Air for a chiller's condenser enters through a grille at the front, which users take off each month to brush the fins. Datum: bench level on the centre line, at the outer face; x across, z up, mm.

- Gap between the side panels: 160.8.
- Front panel above: lower edge z 327. Its foot, 84 wide, hangs 12 behind the face, down to z 313.
- Shelf: z 332.5 to 334, with slots 21 × 1.6 at x ±69.6, 12 behind the face.
- Cabinet floor: underside z 25, M4 threads from below at x ±40, 13 behind the face.
- Condenser duct: its mouth is 2 behind the face, 160 wide, from z 52.5 to 306.5. Nothing may enter it.
- Airflow: an estimated 250 m³/h.
- Openings must stop a 12 mm finger.
- No screws in the visible face.
- 2,000 a year, without a dedicated tool.

Frequent removal and a face without screws lead to hooks above and bolts below. The sheet is 1 mm DC01 steel, turret-punched, folded and powder coated.

At the top it folds in and up into two tabs 20 mm wide, which reach z 335.5 mm through the shelf's slots. With the bolts out, the grille drops 9 mm, and the tabs pass under the front panel's edge at 327 mm. Between the tabs the fold is cut back to 6 mm, or it would strike the front panel's foot.

At the bottom a flange 21 mm deep lies under the cabinet floor, with two 4.5 mm holes for the bolts.

There are 173 vents, each 10 mm square at 13 mm pitch, so a 12 mm finger stays out. They open 173 cm², and 250 m³/h passes at 0.069 / 0.0173 = 4 m/s. Between the folds the grille is plain sheet, which leaves 1 mm to the duct's mouth.

CAD program (CadQuery, mm):

```python
"""Grille. The origin is the brief's datum, but here y is up and z points out of the face."""

import cadquery as cq

LENGTH = 400
BOTTOM = 24
SKIN, SEAM = 1, 0.4  # panels; half the gap between two panels
HALF_L = LENGTH / 2
END_W = 160
DOOR_TOP = 327
SHELF_Z = 332.5  # underside of the tray
FLANGE = 21
LIP_IN = 12
SHORT_LIP = 6
TAB_W = 20
TAB_TOP = 335.5
END_TABS = END_W - 2 * SEAM - TAB_W
GRILLE_SCREW_X, GRILLE_SCREW_Y = 187, 40
VENT, VENT_PITCH, VENT_TOP = 10, 13, 301
END_CROWN = [".#.####.#.", "##########", ".########."]
GRILLE_VENTS = END_CROWN + ["#" * 10] * 11 + ["##...#####", "#.########", "#.#....#..", "#.##.#.#.#", "##...#...#", "#" * 10]


def vents(rows):
    places = [((i - (len(row) - 1) / 2) * VENT_PITCH, VENT_TOP - k * VENT_PITCH)
              for k, row in enumerate(rows) for i, mark in enumerate(row) if mark == "#"]
    return cq.Workplane("XY").pushPoints(places).rect(VENT, VENT).extrude(3, both=True)


def hooked_panel(width, tabs, rows):
    """A vented panel whose top folds in and up, into two tabs."""
    top = DOOR_TOP - SEAM
    lip = SKIN / 2 - LIP_IN
    end = SHELF_Z - 0.5
    panel = (
        cq.Workplane("YZ")
        .polyline([
            (BOTTOM, -FLANGE), (BOTTOM, 0), (top, 0), (top, lip), (end, lip),
            (end, lip - SKIN), (top - SKIN, lip - SKIN), (top - SKIN, -SKIN),
            (BOTTOM + SKIN, -SKIN), (BOTTOM + SKIN, -FLANGE),
        ])
        .close()
        .extrude(width / 2 - SEAM, both=True)
    )
    # The inside radius of each bend is one thickness.
    for y, z, radius in (
        (BOTTOM, 0, 2 * SKIN), (BOTTOM + SKIN, -SKIN, SKIN),
        (top, 0, 2 * SKIN), (top - SKIN, -SKIN, SKIN),
        (top - SKIN, lip - SKIN, 2 * SKIN), (top, lip, SKIN),
    ):
        panel = panel.edges(cq.selectors.NearestToPointSelector((0, y, z))).fillet(radius)

    hooks = (
        cq.Workplane("XY", origin=(0, TAB_TOP - 2.5, -LIP_IN))
        .pushPoints([(k * tabs / 2, 0) for k in (-1, 1)])
        .box(TAB_W, 5, SKIN)
    )
    return panel.union(hooks).cut(vents(rows))


def cut_back(panel, width, y):
    """Cuts a folded edge back to a short lip."""
    return panel.cut(
        cq.Workplane("XY", origin=(0, y, -SHORT_LIP)).rect(width, 2 * FLANGE).extrude(-LIP_IN)
    )


grille = hooked_panel(END_W, END_TABS, GRILLE_VENTS)
grille = cut_back(grille, END_TABS - TAB_W, DOOR_TOP)

bolt_holes = (
    cq.Workplane("XZ", origin=(0, BOTTOM, 0))
    .pushPoints([(k * GRILLE_SCREW_Y, GRILLE_SCREW_X - HALF_L) for k in (-1, 1)])
    .circle(4.5 / 2)
    .extrude(6, both=True)
)
grille = grille.cut(bolt_holes)

result = grille
```
